- End closure of a spring can that hangs inside a robot's arm; 300 a year.
- Datum: the can's axis.
- Can side: a welded collar with a 124 mm opening and four M12 threads at (±36, ±66) mm.
- Other side: a hanging eye, whose end face measures 40 mm along x and 55 mm along y. One M20 screw on the axis holds it, with its head inside the can.
- The whole spring pull, 24 kN, passes from the collar to that M20 screw.
- Grease must be topped up through this end with the eye in place.
- Room inside the arm: 146 mm along x, 190 mm along y.

The pull enters at four outer screws and leaves at the centre, so the head is a plate in bending. Across the middle it sees 12 kN × 66 mm = 0.79 kN m. With 140 mm of width less the 22 mm hole, 20 mm of S355 carries this at 0.79 × 10⁶ / (118 × 20² / 6) = 100 MPa, under a third of its yield strength.

The outline is an octagon, 140 × 164 mm, with 20 mm corner radii. It follows the four screws and stays inside the arm. It is laser-cut, then the 13.5 mm screw holes are drilled.

An M10 × 1 thread for a grease plug sits 46 mm from the axis along y. That is outside the eye's foot, which ends at 27.5 mm, and inside the can's opening, so grease can go in without undoing anything under load.

The model, in FreeCAD:

```python
"""Can head."""

import FreeCAD as App
import Part
from FreeCAD import Vector

CLEARANCE = {3: 3.4, 4: 4.5, 5: 5.5, 6: 6.6, 8: 9, 10: 11, 12: 13.5, 16: 17.5, 20: 22}
GREASE_PLUG = (10, 1, 8, 5)


def corners(length, width):
    return [(a * length / 2, b * width / 2) for a, b in ((1, 1), (-1, 1), (-1, -1), (1, -1))]


HERE = [(0, 0)]
HEAD_T = 20
CAN_OUTLINE = [p for a, b in corners(2, 2) for p in [(a * 70, b * 22), (a * 46, b * 82)][:: int(a * b)]]
CAN_SPOTS, CAN_CORNER = corners(72, 132), 20
CAN_HEAD_BOLTS, CAN_PLUG = (CLEARANCE[12], CAN_SPOTS), (GREASE_PLUG[0], [(0, -46)])

cut = [(CLEARANCE[20], HERE), CAN_HEAD_BOLTS, CAN_PLUG]

outline = Part.makePolygon([Vector(x, y, 0) for x, y in CAN_OUTLINE + CAN_OUTLINE[:1]])
part = Part.Face(outline).extrude(Vector(0, 0, HEAD_T))
upright = [e for e in part.Edges if e.BoundBox.ZLength > HEAD_T / 2]
part = part.makeFillet(CAN_CORNER, upright)

holes = [Part.makeCylinder(d / 2, HEAD_T + 2, Vector(x, y, -1)) for d, spots in cut for x, y in spots]
result = part.cut(holes)
Part.show(result)
```
